At the rear of a slatted garden seat, one board closes the space in front of a hollow backrest and spans the 540 mm between the side members. Each side member has a round-ended mortise 40.2 wide, 10.2 thick and 19 deep, lying about 8 to 18 mm below the board's top face; measured from the point of that face midway between the two mortises, the next slat begins 38 mm ahead; the backrest, hollow to a 1,000 mm radius, stands 71 mm behind at the top face and 67 mm behind at 18 mm below it. Rain must pass on both sides, a knee may press with 1,000 N, and a bearer under the middle sends a 4 mm screw 14 mm up into the board, straight below that point; 400 are needed a year, for use outdoors.

The rear edge has to follow the backrest, or the slit would be wide at one place and shut at another. I bow it by 38 mm over the 540 mm span. The board is therefore 54 wide at its ends and 92 in the middle. The slit is about 6 mm at the top but only 2 mm at the underside, where leaves may lodge.

Teak 18 thick is enough. Even without the bearer, 1,000 N at the middle gives 135 N m on about 4,800 mm³ beside the pilot hole, or 28 MPa.

The stock is moulded to thickness, and the router cuts the curve and the tenons. These are 40 × 10 and 18 long, level with the underside, with round edges that fill the mortises and a 1 mm chamfer to lead them in. The pilot hole is 14.5 deep and stops 3.5 short of the top.

The part in OpenSCAD (millimetres):

```openscad
/*
Seat board. The origin is on the underside, 18 mm below the point that the
brief measures from; y runs forward and z up.
*/

$fn = 96;

EASE = 2;
SEAT_HALF = 270;
BOARD_W = 54;
BOARD_BOW = 38;
SEAT_T = 18;
TENON_L = 18;  // round-edged, to fill a routed mortise
TENON_T = 10;
LEAD_IN = 1;
BOARD_TENON_W = 40;
PILOT = 2.8;
TIP_ROOM = 0.5;  // of a pilot hole beyond its screw
SEAT_BITE = 14;
SHOULDER = [SEAT_HALF, 0, TENON_T / 2];  // of a seat board's right tenon, in the board

eps = 0.01;

// Both bare-faced tenons of a seat board, level with its underside.
module tenons(width) {
    for (side = [0, 1])
        mirror([side, 0, 0])
            translate(SHOULDER)
                rotate([90, 0, 90])
                    hull()
                        for (end = [-1, 1])
                            translate([end * (width - TENON_T) / 2, 0, 0]) {
                                translate([0, 0, -eps])
                                    cylinder(h = TENON_L - LEAD_IN + eps, d = TENON_T);
                                translate([0, 0, TENON_L - LEAD_IN])
                                    cylinder(h = LEAD_IN, d1 = TENON_T, d2 = TENON_T - 2 * LEAD_IN);
                            }
}

// Outline from above, with one bowed edge; the straight edge is left eps over.
module plan() {
    bow_r = (SEAT_HALF * SEAT_HALF + BOARD_BOW * BOARD_BOW) / (2 * BOARD_BOW);
    bow_y = bow_r - BOARD_W / 2 - BOARD_BOW;
    half_angle = asin(SEAT_HALF / bow_r);
    polygon(concat(
        [for (i = [0 : $fn])
            let (a = half_angle * (2 * i / $fn - 1))
            [bow_r * sin(a), bow_y - bow_r * cos(a)]],
        [[SEAT_HALF, BOARD_W / 2 + eps], [-SEAT_HALF, BOARD_W / 2 + eps]]
    ));
}

// Section across the board, y to the right, with the straight edge eased.
module section() {
    back = -BOARD_W / 2 - BOARD_BOW - 1;
    hull() {
        translate([back, 0])
            square([1, SEAT_T]);
        for (z = [EASE, SEAT_T - EASE])
            translate([BOARD_W / 2 - EASE, z])
                circle(r = EASE);
    }
}

module board() {
    intersection() {
        translate([0, 0, -eps])
            linear_extrude(height = SEAT_T + 2 * eps)
                plan();
        rotate([90, 0, 90])
            linear_extrude(height = 2 * SEAT_HALF + 2, center = true)
                section();
    }
    tenons(BOARD_TENON_W);
}

difference() {
    board();

    // pilot
    translate([0, 0, -eps])
        cylinder(h = SEAT_BITE + TIP_ROOM + eps, d = PILOT);
}
```
